220,000 a year: eleven for each centrifugal fan wheel. The blade moves the air and also holds the wheel's two discs together.

Zero height is the rear disc's air side. That disc is flat, 0.8 mm thick. The front disc is a cone, also 0.8 mm, whose air side is 34.5 mm high at radius 81 and rises inward at 34°. At radius 61 it turns up into a round inlet lip that ends at 58 mm.

Both discs have two slots for each blade, 3.8 mm long, at radii 67 and 74.8. The outer one lies 13.5° further round, anticlockwise seen from the inlet, and both stand 25° off the tangent. They are 1.6 mm wide in the rear disc and 1.0 mm in the front one.

The wheel turns clockwise at up to 3,600 rpm, so the blades trail. Stay between radii 50 and 81. Expect oil mist and splashes.

At this number a progressive die is the natural choice, with 0.8 mm stainless 304 strip for the wet air. A single bend of 75 mm radius passes through both slots at their angles, so the die needs only one curve.

The blade runs from radius 58 to 80 and leans about 24° from the tangent at both ends. Its front edge follows the cone. At the inlet the inner corner stands up inside the lip to 57 mm, 1 mm below its edge, and meets the air early. A rounded notch clears the lip's bend.

Two tabs on each edge go through the slots and fold flat over the discs. Struck flat, they swell to 3.8 x 1.0 mm and fill the front slots. The blade weighs about 15 g at a mean radius of 67 mm, so it pulls with 0.015 x 0.067 x 377² = 143 N. That is 36 N a tab, or 9 MPa of mean shear.

CAD program (FreeCAD, mm):

```python
"""Blade."""

import math

import FreeCAD as App
import Part
from FreeCAD import Vector

SHEET = 0.8
WHEEL_R = 81
LIP_R = 61
SHROUD_SLOPE, OUTLET_H = 34, 34.5
BLADE_R, BLADE_OFFSET = 75, 32  # radius of the blade, and its centre's distance from the axis
BLADE_IN, BLADE_OUT = 58, 80  # leading and trailing edge, from the axis
NOSE_H, PEAK_H, PEAK_AT = 53, 58.5, 60.8  # clipped corner that stands in the inlet
PEAK_BEND, NOTCH_BEND = 1.2, 5
TAB_AT = (67, 74.8)
TAB_L = 3.4
SLOT_L, SLOT_W = 3.8, 1  # in the shroud; a tab swells to this size as it is struck flat

X, Y, Z = Vector(1, 0, 0), Vector(0, 1, 0), Vector(0, 0, 1)


def lean(height, angle):
    return height * math.tan(math.radians(angle))


def place(at, axis=Z, angle=0):
    return App.Placement(at, App.Rotation(axis, angle))


def corner(solid, x, z):
    """The edge along Y that passes through x, z."""
    return [e for e in solid.Edges if all(math.hypot(v.X - x, v.Z - z) < 0.01 for v in e.Vertexes)]


def shroud_z(r):
    """Height of the shroud's air side over the back plate."""
    return OUTLET_H + lean(WHEEL_R - r, SHROUD_SLOPE)


def sweep_at(r, face=0):
    """Angle about the blade's own centre at which it crosses the wheel's radius r."""
    arm = BLADE_R + face
    return -math.degrees(math.acos((r**2 - BLADE_OFFSET**2 - arm**2) / (2 * BLADE_OFFSET * arm)))


BLADE_MID = (sweep_at(BLADE_IN) + sweep_at(BLADE_OUT)) / 2
BLADE_ARC = sweep_at(BLADE_OUT) - sweep_at(BLADE_IN)
BLADE_FRAME = place(Vector(BLADE_OFFSET, 0, 0), Z, BLADE_MID + 90)
TABS = [place(Vector(), Z, sweep_at(r) - BLADE_MID) * place(Vector(0, -BLADE_R, 0)) for r in TAB_AT]


def on_shroud(r, angle):
    """The plane that touches the shroud's outer face."""
    return place(Vector(), Z, angle) * place(Vector(r, 0, shroud_z(r)), Y, SHROUD_SLOPE) * place(Vector(0, 0, SHEET))


def along_chord(r, face=SHEET / 2):
    return (BLADE_R + face) * math.sin(math.radians(sweep_at(r, face) - BLADE_MID))


def make_vane():
    """The blade without its tabs, about its own centre of curvature; its edge follows the shroud."""
    throat, middle = LIP_R - 0.1, (LIP_R + WHEEL_R) / 2
    nose = Vector(along_chord(BLADE_IN, 0) - 1, 0, NOSE_H - 0.8)
    peak = Vector(along_chord(PEAK_AT), 0, PEAK_H)
    edge = [Vector(along_chord(r), 0, shroud_z(r)) for r in (throat, middle, WHEEL_R)]

    vane = Part.makeCylinder(BLADE_R + SHEET / 2, PEAK_H, Vector(), Z, BLADE_ARC)
    vane.rotate(Vector(), Z, -90 - BLADE_ARC / 2)
    vane = vane.cut(Part.makeCylinder(BLADE_R - SHEET / 2, PEAK_H))

    outline = Part.makePolygon([edge[2], Vector(edge[2].x, 0, 0), Vector(nose.x, 0, 0), nose, peak, edge[0]])
    wire = Part.Wire(outline.Edges + [Part.Arc(*edge).toShape()])
    side = Part.Face(wire).extrude(Vector(0, -2 * BLADE_R, 0))
    side = side.makeFillet(PEAK_BEND, corner(side, peak.x, peak.z))
    side = side.makeFillet(NOTCH_BEND, corner(side, edge[0].x, edge[0].z))
    return vane.common(side).Solids[0]


def make_folded_tab(tab, seat, neck):
    """A tab whose neck is as thick as the shroud's slot is wide, and which is folded over its slot's edge, flat on the seat."""
    face, back = tab.inverse() * seat, SHEET / 2 - SLOT_W
    half, tip = SLOT_L / 2, TAB_L - SHEET / 2
    reach = TAB_L + SHEET
    size = 4 * TAB_L

    # round-ended outline, from the back of the neck to the tip
    z = face.Base.z - reach
    left, right = Vector(-half, tip - half, z), Vector(half, tip - half, z)
    outline = Part.makePolygon([left, Vector(-half, back, z), Vector(half, back, z), right])
    end = Part.Arc(right, Vector(0, tip, z), left).toShape()
    folded = Part.Face(Part.Wire(outline.Edges + [end])).extrude(Vector(0, 0, 2 * reach))

    # from the neck's root to the outside of the fold
    slab = Part.makeBox(size, size, neck + SHEET, Vector(-size / 2, -size / 2, -neck))
    folded = folded.common(slab.transformed(face.toMatrix())).Solids[0]

    # outer edge of the fold
    to_face = face.inverse()
    back_edges = [e for e in folded.Edges if abs(e.CenterOfMass.y - back) < 0.001]
    fold = max(back_edges, key=lambda e: to_face.multVec(e.CenterOfMass).z)
    folded = folded.makeFillet(SHEET, [fold])

    # room for the plate under the flap
    room = Part.makeBox(2 * SLOT_L, TAB_L, 4 * PEAK_H, Vector(-SLOT_L, SHEET / 2, -2 * PEAK_H))
    under = Part.makeBox(size, size, 2 * neck, Vector(-size / 2, -size / 2, -2 * neck))
    folded = folded.cut(room.common(under.transformed(face.toMatrix()))).Solids[0]
    return folded.transformed(tab.toMatrix())


blade = make_vane()
for tab, r in zip(TABS, TAB_AT):
    spot = (BLADE_FRAME * tab).Base
    seat = BLADE_FRAME.inverse() * on_shroud(r, math.degrees(math.atan2(spot.y, spot.x)))
    blade = blade.fuse(make_folded_tab(tab, seat, 2 * SHEET))
    seat = tab * place(Vector(0, 0, -SHEET), X, 180)
    blade = blade.fuse(make_folded_tab(tab * place(Vector(), Z, 180), seat, 1.25 * SHEET))  # outward, under the back plate

result = blade.removeSplitter()
Part.show(result)
```
